An oil-filled vane brake needs its rear end closed by a plate that also carries one shaft bearing; 60 are made a year. From the shaft axis and the chamber face: the plate enters a 100 H6 barrel bore by 10 mm and seals with a 95 × 3 O-ring; the barrel is 160 mm across, with eight M10 tie bolts on a 124 mm circle. A 45 mm shaft runs in a needle bearing 55 mm across and 30 long, followed by a 7 mm seal, a backing ring 61.9 × 3 and a circlip for a 62 mm bore. Two 8 mm dowels reach 10 mm in, 10 mm to either side and 39.5 mm below the axis. Both chambers are bled through it, 42 mm from the axis at 120 and −40 degrees, and an angle sensor is screwed to its back by two M3 screws, 37.57 mm out from the axis along 225 degrees and 14 mm to either side of that line. Angles run anticlockwise from the horizontal, seen from the chamber; one tie bolt lies at 0. Oil reaches 100 bar, and the bearing takes 25 kN.

Oil on the whole face pushes with 10 MPa × 6,260 mm² = 63 kN, or about 8 kN a bolt, so the flange is 25 mm thick. A nose 104 mm across and 17 mm long adds depth for seal, backing ring and circlip and still leaves the bolt heads 2 mm of room.

I turn it from C45. One bore, 54.98 mm and 38 mm deep, takes both bearing and seal, so they share an axis; a 4 mm lip keeps the bearing from the rotor. Behind it the bore steps to 62 mm for backing ring and circlip.

The spigot has a 3 mm land ahead of the O-ring, ground to a close fit, and its edge stays sharp: a chamfer there would be a channel for oil from chamber to chamber. Chamber face and bearing seat are ground as well. The dowel holes are blind, 11 mm deep, and 0.06 mm loose on the dowels. Each bleed way is 5 mm wide and ends in an M8 × 1 thread at the back.

The model, in FreeCAD:

```python
"""Rear plate. The nose's back end lies on z = 0, the chamber face on z = 52; the shaft's axis is z."""

import math
import FreeCAD as App
import Part
from FreeCAD import Vector

CHAMBER_D = 100
BARREL_D = 160
SPIGOT = 10
SPIGOT_GROOVE = (95.2, 4)  # for an O-ring 95 x 3
SPIGOT_LAND = 3
TIE_CIRCLE, TIE_BOLTS = 124, 8
FLANGE_T = 18
PILOT_L = 24
REAR_PLATE_T, REAR_NOSE = 25, (104, 17)
BEARING_SEAT = (54.98, 38)
SHAFT_WAY = (45.4, 4)
SEAL_BACKING = (61.9, 45.3, 3)
CIRCLIP_BORE = 62
CIRCLIP_SLOT = 2.15
DIVIDER_DOWELS = (10, 39.5)
DOWEL_SLIP = 8.06
BLEED_R, BLEED_ANGLES = 42, (-40, 120)
ENCODER_ANGLE, ENCODER_SCREWS = 225, (37.57, 14)
PITCH = {3: 0.5, 4: 0.7, 5: 0.8, 6: 1, 8: 1.25, 10: 1.5, 12: 1.75}
CLEAR = {3: 3.4, 4: 4.5, 5: 5.5, 6: 6.6, 8: 9, 10: 11}
INTERNAL_CIRCLIP_GROOVE = 65  # groove diameter
EDGE = 0.5
SIDES = (-1, 1)


def polar(radius, degrees):
    angle = math.radians(degrees)
    return radius * math.cos(angle), radius * math.sin(angle)


def circle_of(diameter, count, first=0):
    return [polar(diameter / 2, first + 360 * k / count) for k in range(count)]


def tapped(x, y, size, depth, pitch=None):
    """The drilled hole with its point, and the thread, of a blind hole up from z = 0."""
    pitch = pitch or PITCH[size]
    r = round(size - pitch + 0.01, 1) / 2
    drilled = depth + 3 * pitch
    return [
        Part.makeCylinder(r, drilled, Vector(x, y, 0)),
        Part.makeCylinder(size / 2, depth, Vector(x, y, 0)),
        Part.makeCone(r, 0, r / math.tan(math.radians(70)), Vector(x, y, drilled)),
    ]


END_PLATE_L = SPIGOT + FLANGE_T + PILOT_L
TIE_PLACES = circle_of(TIE_CIRCLE, TIE_BOLTS)
DOWEL_PLACES = [(s * DIVIDER_DOWELS[0], -DIVIDER_DOWELS[1]) for s in SIDES]
turn = App.Rotation(Vector(0, 0, 1), ENCODER_ANGLE)
ENCODER_PLACES = [turn.multVec(Vector(ENCODER_SCREWS[0], s * ENCODER_SCREWS[1], 0)) for s in SIDES]
BACKING_AT = SHAFT_WAY[1] + BEARING_SEAT[1]

# The (radius, z) corners of the turned outside, from the nose up
nose_r, barrel_r, chamber_r = REAR_NOSE[0] / 2, BARREL_D / 2, CHAMBER_D / 2
groove_r = SPIGOT_GROOVE[0] / 2
flange_z = REAR_NOSE[1]
spigot_z = flange_z + REAR_PLATE_T
land_z = END_PLATE_L - SPIGOT_LAND
outside = [
    (nose_r - EDGE, 0),
    (nose_r, EDGE),
    (nose_r, flange_z),
    (barrel_r - EDGE, flange_z),
    (barrel_r, flange_z + EDGE),
    (barrel_r, spigot_z - EDGE),
    (barrel_r - EDGE, spigot_z),
    (chamber_r, spigot_z),
    (chamber_r, land_z - SPIGOT_GROOVE[1]),
    (groove_r, land_z - SPIGOT_GROOVE[1]),
    (groove_r, land_z),
    (chamber_r, land_z),
    (chamber_r, END_PLATE_L),
]

# The corners of the bore, from the nose up
clip_r, slot_r = CIRCLIP_BORE / 2, INTERNAL_CIRCLIP_GROOVE / 2
seat_r, way_r = BEARING_SEAT[0] / 2, SHAFT_WAY[0] / 2
seat_z = END_PLATE_L - BACKING_AT
slot_z = seat_z - SEAL_BACKING[2]
way_z = END_PLATE_L - SHAFT_WAY[1]
bore = [
    (clip_r + EDGE, 0),
    (clip_r, EDGE),
    (clip_r, slot_z - CIRCLIP_SLOT),
    (slot_r, slot_z - CIRCLIP_SLOT),
    (slot_r, slot_z),
    (clip_r, slot_z),
    (clip_r, seat_z),
    (seat_r + EDGE, seat_z),
    (seat_r, seat_z + EDGE),
    (seat_r, way_z),
    (way_r + EDGE, way_z),
    (way_r, way_z + EDGE),
    (way_r, END_PLATE_L - EDGE),
    (way_r + EDGE, END_PLATE_L),
]

points = [Vector(r, 0, z) for r, z in outside + bore[::-1]]
piece = Part.Face(Part.makePolygon(points + points[:1])).revolve(Vector(0, 0, 0), Vector(0, 0, 1), 360)

holes = []
for x, y in TIE_PLACES:
    holes.append(Part.makeCylinder(CLEAR[10] / 2, REAR_PLATE_T, Vector(x, y, REAR_NOSE[1])))
for x, y in DOWEL_PLACES:
    holes.append(Part.makeCylinder(DOWEL_SLIP / 2, SPIGOT + 1, Vector(x, y, END_PLATE_L - SPIGOT - 1)))
for place in ENCODER_PLACES:
    holes += tapped(place.x, place.y, 3, 7)
for angle in BLEED_ANGLES:
    x, y = polar(BLEED_R, angle)
    holes += tapped(x, y, 8, 10, pitch=1)
    holes.append(Part.makeCylinder(5 / 2, END_PLATE_L, Vector(x, y, 0)))

for hole in holes:
    piece = piece.cut(hole)

result = piece
Part.show(result)
```
